A small gearmotor steers the rear wheel of a robotic mower through this pinion, which turns an acetal gear of module 1.25 with 54 teeth, 20° pressure angle and 8 mm face, 45 mm away. Measured up from the shoulder of the motor's 6 mm shaft, which has a flat 2.5 mm from its axis, the gear runs at 8 to 16 mm, but it sinks to 0 to 8 mm whenever the mower is lifted, and must stay in mesh; a clip groove in the shaft starts at 16.1 mm. The gear needs up to 3 N m, the place is dry and greased, and 30,000 are made a year.

The 45 mm centre distance at module 1.25 means 72 teeth in all, so the pinion has 18. That gives a 3:1 ratio, and 1 N m at the pinion's shaft.

The flat decides the material. Over 16 mm of length, 1 N m presses its edge with about 70 MPa, roughly where acetal yields, so the pinion is steel. The teeth are lightly loaded: 1 N m / 11.25 mm = 89 N, or about 29 MPa at the root over the gear's 8 mm.

Teeth and flatted bore have the same section from end to end, so one pressing in a powder die forms both, and sintering finishes them without cutting. The pinion is 16 mm wide, twice the gear, so that the gear can sink 8 mm in full mesh. It fills the shaft from shoulder to clip with 0.1 mm of play. The bore is 6.08 mm, to slide on, and each tooth is 0.12 mm thinner for backlash.

CAD program (build123d, mm):

```python
"""Steering pinion. Slides onto the motor's flatted 6 mm shaft, under a clip; it is wide enough for the gear's drop. The shaft's shoulder is at z = 164."""

import math
from build123d import *

WHEEL_DROP = 8
MODULE = 1.25
PINION_TEETH = 18
GEAR_Z = 172
GEAR_W = 8
PINION_Z = GEAR_Z - WHEEL_DROP


def spur(teeth, z, thinner):
    """Outline of involute teeth, 20 degrees, with a tooth on +x."""
    pitch = MODULE * teeth / 2
    base, tip, root = pitch * math.cos(math.radians(20)), pitch + MODULE, pitch - 1.25 * MODULE
    involute = lambda r: math.tan(a := math.acos(min(base / r, 1))) - a
    half = lambda r: (math.pi * MODULE / 2 - thinner) / (2 * pitch) + involute(pitch) - involute(r)
    at = lambda r, a: Vector(r * math.cos(a), r * math.sin(a), z)
    start, edges = max(base, root), []
    for k in range(teeth):
        a, following = 2 * math.pi * k / teeth, 2 * math.pi * (k + 1) / teeth
        for way in (-1, 1):
            edges.append(Edge.make_three_point_arc(*(at(r, a + way * half(r)) for r in (start, (start + tip) / 2, tip))))
            edges += [Edge.make_line(at(root, a + way * half(start)), at(start, a + way * half(start)))] if start > root else []
        edges += [Edge.make_line(at(tip, a - half(tip)), at(tip, a + half(tip))), Edge.make_line(at(root, a + half(start)), at(root, following - half(start)))]
    return Face(Wire(edges))


with BuildPart() as pinion:
    extrude(spur(PINION_TEETH, PINION_Z, 0.12).rotate(Axis.Z, 180 / PINION_TEETH - 90), GEAR_W + WHEEL_DROP, dir=(0, 0, 1))
    with BuildSketch(Plane.XY.offset(PINION_Z)):
        Circle(3.04)
        with Locations((0, 4.54)):
            Rectangle(8, 4, mode=Mode.SUBTRACT)
    extrude(amount=GEAR_W + WHEEL_DROP, mode=Mode.SUBTRACT)

result = pinion.part
```
